Hire customers fly into walls, so the propeller has to come off unharmed and go back on by hand. This part joins it to the shaft.

Zero is the front face of the 13 mm drive gear; measure forward. The shaft is 1.4 mm there, with knurl crests of 1.5 mm. It ends at 4.2 mm and must not stand proud, or it would hold the propeller. The propeller's hub is 8.6 mm in diameter with a flat rear face. Its bore is 3.55 mm, parallel for the first 1.2 mm.

A rubber O-ring, 10 x 1 mm, holds the propeller. Stretched over the hub it has a cord of 0.8 mm, runs at a radius of 4.9 mm beside the part and clamps with about 5 N. It must not touch the gear.

A blocked propeller gives 5 mN m. Please plan for 5,000 a year.

The propeller must be centred in flight yet free to tip off. A spigot of 3.5 mm does the centring with a land only 0.4 mm long. The next 0.8 mm is a cone down to 2.6 mm, off which the hub rolls when a blade is struck. Drum and spigot together are 4.2 mm long, flush with the shaft.

The ring hooks behind two round pegs of 1.5 mm. Their axis is 1.85 mm from the gear, so the cord behind them clears the gear by 0.3 mm. The pegs reach 6.6 mm from the axis, 1.3 mm past the cord.

Each peg takes half the clamp, 2.5 N, at 1.9 mm from the 6 mm drum. That is 2.5 x 1.9 / 0.331 = 14 MPa, which acetal bears.

The bore is 1.35 mm and presses onto the knurl, which carries the 5 mN m of a blocked propeller: 5 / 0.7 = 7 N at its surface. The piece is moulded, parted through the pegs, with its gate on the end of one.

CAD program (CadQuery, mm):

```python
"""Prop saver. From the gear's face forward: a drum with two pegs for the ring, and a short spigot that centres the propeller."""

import cadquery as cq

TIGHT = 0.05  # the bore is this much under the shaft's 1.4, and so 0.15 under the knurl's crests
MOUTH = 0.3  # chamfer at the mouth of a bore, socket or seat
LEAD_IN = 0.2  # chamfer or step at an outer edge
KNURL_D = 1.4  # the shaft under its knurl, whose crests rise to 1.5
SAVER_D, SAVER_T, PEG_D, PEG_REACH = 6, 3, 1.5, 6.6
SPIGOT_D, SPIGOT_LAND, SPIGOT_L, SPIGOT_TIP = 3.5, 0.4, 1.2, 2.6  # a snug land, then a cone off which the propeller tips

PEG_Z = SAVER_T - PEG_D / 2 - 2 * LEAD_IN

land = SAVER_T + SPIGOT_LAND
bore_d = KNURL_D - TIGHT

pegs = cq.Workplane("XZ").center(0, PEG_Z).circle(PEG_D / 2).extrude(PEG_REACH, both=True)

saver = (
    cq.Workplane("XZ")
    .polyline(
        [
            (0, 0),
            (SAVER_D / 2, 0),
            (SAVER_D / 2, SAVER_T),
            (SPIGOT_D / 2, SAVER_T),
            (SPIGOT_D / 2, land),
            (SPIGOT_TIP / 2, SAVER_T + SPIGOT_L),
            (0, SAVER_T + SPIGOT_L),
        ]
    )
    .close()
    .revolve(360, (0, 0, 0), (0, 1, 0))
    .union(pegs)
    .faces("<Z")
    .workplane(origin=(0, 0, 0))
    .cskHole(bore_d, bore_d + 2 * MOUTH, 90)
)

result = saver
```
